Design the top plate of a small indoor rover: it carries the computer and, to its left, a control board. Origin at mid-axle, x left, y aft.

From below it is held by four M2 standoffs at (-26, 29), (18, 10), (31, 30) and (0, 57), with M2 x 5 screws from above (at the first, a stud with a standoff as its nut) and 0.3 mm washers on both faces. On top, M2.5 standoffs carry the computer at (±24.5, -1.5) and (±24.5, 56.5), and the control board at (33, 1), (57, 1) and (57, 61). Those take M2.5 x 5 button-head screws from below, heads 4.7 mm across and 1.4 mm high.

The computer's ports overhang the front, to y = -27.5, and must stay free. A USB plug pushes aft on them with 35 N, up to 23 mm above the plate's middle. Up to 100 g of sensors may be added. Twenty a year.

Short screws through a stiff plate are the problem here. In 3 mm acrylic, an M2 x 5 with its two washers would have only 1.4 mm of thread left. I therefore sink every screw head into a flat seat, 5.5 mm across and 1.5 mm deep. The M2 screws then grip 2.9 mm, and the M2.5 screws 3.5 mm.

The blank is laser-cut and the seats are milled afterwards: from above for the four lower standoffs, from below for the seven upper ones.

The outline is an L. The part under the computer is 64 mm wide and starts at y = -18, so the ports' mouths stand 9.5 mm ahead of it. The wing under the control board reaches x = 62 and starts at y = -4, which leaves 5 mm from its outer hole centres to the edges.

The plug's 35 x 23 = 805 N mm, over the 53 mm of width that two seats leave under the computer, gives 10 MPa. Acrylic takes that.

The part in FreeCAD (millimetres):

```python
"""Carrier. x and y run from mid-axle; z = 0 is the plate's underside."""

import FreeCAD as App
import Part
from FreeCAD import Vector


def pairs(*spots):
    """Each spot and its twin across the centre line."""
    return [(side * x, y) for x, y in spots for side in (1, -1)]


def about(centre, spots):
    return [(centre[0] + x, centre[1] + y) for x, y in spots]


m2_hole = 2.4
m25_hole = 2.7
plate_t = 3
carrier_posts = [(-26, 29), (18, 10), (31, 30), (0, 57)]
carrier_w, carrier_front, carrier_rear, carrier_wing = 64, -18, 66, (62, -4)
computer_at = (0, 17.5)
computer_holes = pairs((24.5, -19), (24.5, 39))  # Raspberry Pi: 58 x 49
control_at = (45, 31)
control_holes = [(-12, -30), (12, -30), (12, 30)]
seat_d, seat_depth = 5.5, 1.5
top_posts = about(computer_at, computer_holes) + about(control_at, control_holes)
carrier_seats = [(1, carrier_posts), (-1, top_posts)]


def carrier_blank():
    half, (wing, wing_front) = carrier_w / 2, carrier_wing
    corners = [(-half, carrier_front), (half, carrier_front), (half, wing_front), (wing, wing_front), (wing, carrier_rear), (-half, carrier_rear)]
    outline = Part.makePolygon([Vector(x, y, 0) for x, y in corners + corners[:1]])
    blank = Part.Face(outline).extrude(Vector(0, 0, plate_t))
    uprights = [e for e in blank.Edges if abs(e.CenterOfMass.z - plate_t / 2) < 0.01]
    blank = blank.makeFillet(3, uprights)
    holes = []
    for d, spots in ((m2_hole, carrier_posts), (m25_hole, top_posts)):
        holes += [Part.makeCylinder(d / 2, plate_t + 2, Vector(x, y, -1)) for x, y in spots]
    return blank.cut(holes)


seats = []
for side, spots in carrier_seats:
    z = plate_t - seat_depth if side > 0 else 0
    seats += [Part.makeCylinder(seat_d / 2, seat_depth, Vector(x, y, z)) for x, y in spots]
carrier = carrier_blank().cut(seats)

result = carrier
Part.show(result)
```
